A micro servo's body, 60,000 a year, carries motor, gear axles and potentiometer between two covers with 0.8 mm walls, 12.5 mm apart. Measured in mm, up from the lower cover and along y from the centre, it meets a 22.5x11.5 upper cover, R1; four 1.2 screws at ±4.35, ±9.85; the output spindle at y 5.35, whose 2.95 collar stands at 11.0 above a 1.52 tail; a 1.2 gear pin at y -0.65, knurled foot at 9.6, with a 9.3 wheel running from 12.2; and a 10 motor, 8 across flats, front face at 11.3, y -6.2, with a 3.5 boss. A 7.2x8.6x3 potentiometer sits under the spindle at 11.3, with a 4.7 recess and hooks at x ±4.5 for a 1.2 plate, a board lies at -1.3 with 1.3 notches at x ±5.1, y -1.7 and 7.0, a lead of three 1.3 cores lies on the board and leaves under the body's rim at the +y end, pinched there by the lower cover, and the spindle brings 45 N down and 33 N sideways.

Motor and potentiometer enter from below and gears from above, so I make a tube with a 1.2 mm deck at its top, moulded in PA6-GF30 and cored from both ends. One cavity forms the three bores, which keeps the gear centres.

The gear pin sits 2.5 mm deep, in the deck and a boss under it. The spindle's collar runs in a 3.0 mm bore and stands on its floor: 45 N on a ring from 1.7 to 2.75 mm is 12 MPa, and 33 N / (2.95 × 0.8) is 14 MPa sideways. The boss round that bore is 4.6 mm across, so it also centres the potentiometer. Four ribs squeeze its body by 0.04 mm a side against turning, and two windows take its hooks.

The side walls are hollowed for the motor's round sides; a partition and two ribs hold its flats. Four posts with pegs carry the board down at -1.3. Lips on the upper rim locate that cover. Half a degree of draft widens the body to 22.7 x 11.7 mm at the bottom.

The model, in CadQuery:

```python
"""Middle case; z = 0 is its lower seam. Z_MIDDLE and Z_BOARD count from under the servo's screw heads, WELL_Z, PIN_Z and COLLAR_Z from the upper seam."""

import math
import cadquery as cq

SIDES = (-1, 1)
BODY_L, BODY_W, CORNER_R = 22.5, 11.5, 1.0
HEAD_PROUD = 0.4
BOTTOM_H = 5.8
MIDDLE_H = 12.5
Z_MIDDLE = HEAD_PROUD + BOTTOM_H  # lower seam
DRAFT = 0.5
FLARE = MIDDLE_H * math.tan(math.radians(DRAFT))  # the middle case widens by its draft toward the lower seam
SMALL_R = 0.15
SEAM = 0.1
OUTPUT_Y = 5.35
SCREW_X = 4.35
SCREW_Y = 9.85
SCREWS = [(sx * SCREW_X, sy * SCREW_Y) for sy in SIDES for sx in SIDES]
STAGE_1 = (7, 30)
STAGE_4 = (9, 31)
MODULE = 0.3
PIN_Y = OUTPUT_Y - MODULE * sum(STAGE_4) / 2
MOTOR_Y = PIN_Y - MODULE * sum(STAGE_1) / 2
WELL_Z, WELL_D, WELL_SLOT = -0.4, 9.7, 3.6  # the well in the deck in which the gears stand
PIN_D = 1.2
PIN_Z = -2.9
MOULD_FIT = 0.1
LOCATE_FIT = 0.02
CRUSH = 0.04
LEAD_IN = 0.3
MOUTH = 0.2
BREAK = 0.1
COLLAR_BORE = 3.0
COLLAR_Z = -1.5
TAIL_HOLE_D = 1.7
WALL = 0.8
FLOOR = 0.8
DECK_T = 1.2
ROOM_R = 0.4
INSIDE_R = 0.25
POST_R = 1.5
SCREW_HOLE_D = 1.3
SCREW_MOUTH_D = 1.55  # the middle case's holes widen downward
POST_X, POST_Y = SCREW_X - POST_R, SCREW_Y - POST_R
PIN_BOSS_D = 2.7
LIP_T, LIP_H, LIP_GAP, SIDE_LIPS = 0.8, 0.6, 0.05, [(-8.2, -3.6), (6.8, 8.2)]
PARTITION_T, MOTOR_RIB_X, MOTOR_RIB_W, MOTOR_GAP = 1.0, 1.8, 0.8, 0.05
GUIDE_D, GUIDE_H = 4.6, 1.1  # boss under the deck that holds the spindle's collar and centres the potentiometer
CRUSH_Y, CRUSH_W, CRUSH_TIP = (2.4, 7.0), 0.8, 0.3  # ribs that pinch the potentiometer's sides
PEG_X, PEG_Y, PEG_D, PEG_L, PEG_BACK = 5.1, (-1.7, CRUSH_Y[1]), 1.2, 1.8, 5.3  # pegs that guide the board and locate the bottom cover
PEGS = [(side * PEG_X, y) for side in SIDES for y in PEG_Y]
LEDGE_X = 4.0
MOTOR_D = 10.0
MOTOR_AF = 8.0
MOTOR_BOSS_D = 3.5
POT_W = 7.2
POT_H = 3.0
HOOK_X = 4.5
HOOK_T = 0.5
HOOK_W = 1.6
HOOK_BARB = 0.35
HOOK_PLAY = 0.1
CORE_D = 1.3
Z_BOARD = Z_MIDDLE - CORE_D  # the board's upper side, on which the lead lies


def rounded(width, length, r):
    return cq.Sketch().rect(width, length).vertices().fillet(r)


def post_outline(z, inner, outer, width, rows):
    """Ribs on both side walls, from inner to outer in x."""
    return (
        cq.Workplane(origin=(0, 0, z))
        .pushPoints([(side * (inner + outer) / 2, y) for side in SIDES for y in rows])
        .rect(outer - inner, width)
    )


def rod(y, z, d, height):
    """A cylinder on the middle plane, from z up (or down, if height is negative)."""
    return cq.Workplane(origin=(0, y, z)).circle(d / 2).extrude(height)


deck, ledge = MIDDLE_H - DECK_T, Z_BOARD - Z_MIDDLE
deck_flare = deck * math.tan(math.radians(DRAFT))  # draft between the lower seam and the deck
flat, in_wall = MOTOR_AF / 2 + MOTOR_GAP, (BODY_W - WALL) / 2
lip_x, lip_y = (size / 2 - WALL - LIP_GAP - LIP_T / 2 for size in (BODY_W, BODY_L))
case = (
    cq.Workplane()
    .placeSketch(rounded(BODY_W + 2 * FLARE, BODY_L + 2 * FLARE, CORNER_R + FLARE))
    .extrude(MIDDLE_H, taper=DRAFT)
    .faces("|Z")
    .edges()
    .chamfer(SEAM)
)

# Lips that locate the top cover
lips = (
    cq.Workplane(origin=(0, 0, MIDDLE_H))
    .pushPoints([(0, side * lip_y) for side in SIDES])
    .rect(2 * (POST_X - SMALL_R), LIP_T)
)
for start, end in SIDE_LIPS:
    lips = lips.pushPoints([(side * lip_x, (start + end) / 2) for side in SIDES]).rect(LIP_T, end - start)
case = case.union(lips.extrude(LIP_H).faces(">Z").edges().chamfer(SMALL_R))

# Well for the first wheel and the spindle's collar
case = case.cut(rod(PIN_Y, MIDDLE_H, WELL_D, WELL_Z)).cut(
    cq.Workplane(origin=(0, (OUTPUT_Y + PIN_Y) / 2, MIDDLE_H))
    .slot2D(OUTPUT_Y - PIN_Y + WELL_SLOT, WELL_SLOT, 90)
    .extrude(WELL_Z)
)

# One room under the deck, hollowed for the motor's round sides, with screw posts at the lead's end
room = (
    cq.Workplane()
    .placeSketch(rounded(BODY_W + 2 * (FLARE - WALL), BODY_L + 2 * (FLARE - WALL), ROOM_R + FLARE))
    .extrude(deck, taper=DRAFT)
    .faces(">Z")
    .edges()
    .fillet(INSIDE_R)
)
motor = (
    cq.Workplane(origin=(0, MOTOR_Y, 0))
    .circle(MOTOR_D / 2 + MOTOR_GAP + deck_flare)
    .extrude(deck, taper=DRAFT)
    .intersect(
        cq.Workplane(origin=(0, MOTOR_Y, 0))
        .rect(2 * MOTOR_D, 2 * (flat + deck_flare))
        .extrude(deck, taper=DRAFT)
    )
)
post_x, post_y, post_end = POST_X - deck_flare, POST_Y - deck_flare, (BODY_L - WALL) / 2
post = (
    cq.Workplane(origin=(0, 0, deck))
    .moveTo(SCREW_X, post_y)
    .lineTo(in_wall, post_y)
    .lineTo(in_wall, post_end)
    .lineTo(post_x, post_end)
    .lineTo(post_x, SCREW_Y)
    .tangentArcPoint((SCREW_X, post_y), relative=False)
    .close()
    .extrude(-deck, taper=DRAFT)
)
case = case.cut(room).cut(motor).union(post).union(post.mirror("YZ"))

# The motor's flats lie between a partition and two ribs
ribs = (
    cq.Workplane(origin=(0, 0, deck))
    .pushPoints([(0, MOTOR_Y + flat + PARTITION_T / 2)])
    .rect(2 * in_wall, PARTITION_T)
    .pushPoints([(side * MOTOR_RIB_X, MOTOR_Y - flat - MOTOR_RIB_W / 2) for side in SIDES])
    .rect(MOTOR_RIB_W, MOTOR_RIB_W)
    .extrude(MOUTH - deck, taper=DRAFT)
)
case = case.union(ribs)

# Four posts reach down to the board, which seats on their ends and is guided by their pegs
case = case.union(
    post_outline(deck, LEDGE_X - FLARE, in_wall, PEG_D + 2 * FLARE, PEG_Y).extrude(-deck, taper=DRAFT)
).union(post_outline(0, LEDGE_X, PEG_BACK, PEG_D, PEG_Y).extrude(ledge))
pegs = (
    cq.Workplane(origin=(0, 0, ledge))
    .pushPoints(PEGS)
    .circle(PEG_D / 2)
    .extrude(-PEG_L)
    .faces("<Z")
    .edges()
    .chamfer(LEAD_IN)
    .intersect(cq.Workplane(origin=(0, 0, ledge)).rect(2 * PEG_BACK, BODY_L).extrude(-PEG_L))
)
case = case.union(pegs)

# Four crush ribs, ramped from below, pinch the potentiometer so that it can't turn
crest = POT_W / 2 - CRUSH
corners = [(crest, -CRUSH_TIP / 2), (LEDGE_X, -CRUSH_W / 2), (in_wall, -CRUSH_W / 2)]
corners += [(x, -y) for x, y in corners[::-1]]
crush = cq.Workplane(origin=(0, 0, deck))
for side in SIDES:
    for rib_y in CRUSH_Y:
        crush = crush.polyline([(side * x, rib_y + side * y) for x, y in corners]).close()
crush = (
    crush.extrude(-POT_H)
    .faces("<Z")
    .edges()
    .filter(lambda edge: abs(edge.Center().x) < crest + CRUSH)
    .chamfer(LEAD_IN)
)
case = case.union(crush)

# Bosses for the gear pin and the spindle
case = case.union(rod(PIN_Y, deck, PIN_BOSS_D, -(FLOOR - PIN_Z - DECK_T))).union(
    rod(OUTPUT_Y, deck, GUIDE_D, -GUIDE_H).faces("<Z").edges().chamfer(LEAD_IN)
)

# Bores for the gear pin, the spindle and the motor's boss
well_floor = MIDDLE_H + WELL_Z
case = (
    case.cut(rod(PIN_Y, well_floor, PIN_D, PIN_Z - WELL_Z))
    .cut(cq.Solid.makeCone(PIN_D / 2, PIN_D / 2 + BREAK, MOUTH, cq.Vector(0, PIN_Y, well_floor - MOUTH)))
    .cut(rod(OUTPUT_Y, well_floor, TAIL_HOLE_D, -(DECK_T + GUIDE_H)))
    .cut(rod(OUTPUT_Y, well_floor, COLLAR_BORE, COLLAR_Z - WELL_Z))
    .cut(cq.Solid.makeCone(COLLAR_BORE / 2, COLLAR_BORE / 2 + MOUTH, MOUTH, cq.Vector(0, OUTPUT_Y, well_floor - MOUTH)))
    .cut(rod(MOTOR_Y, deck, MOTOR_BOSS_D + LOCATE_FIT, DECK_T))
    .cut(cq.Solid.makeCone(MOTOR_BOSS_D / 2 + MOUTH, MOTOR_BOSS_D / 2, MOUTH, cq.Vector(0, MOTOR_Y, deck)))
)

# Windows for the potentiometer's hooks
window = HOOK_T + HOOK_BARB + 2 * HOOK_PLAY
case = case.cut(
    cq.Workplane(origin=(0, 0, deck))
    .pushPoints([(side * (HOOK_X - window / 2), OUTPUT_Y) for side in SIDES])
    .rect(window, HOOK_W + MOULD_FIT)
    .extrude(DECK_T)
)
for x, y in SCREWS:
    case = case.cut(cq.Solid.makeCone(SCREW_MOUTH_D / 2, SCREW_HOLE_D / 2, MIDDLE_H, cq.Vector(x, y, 0)))

result = case
```
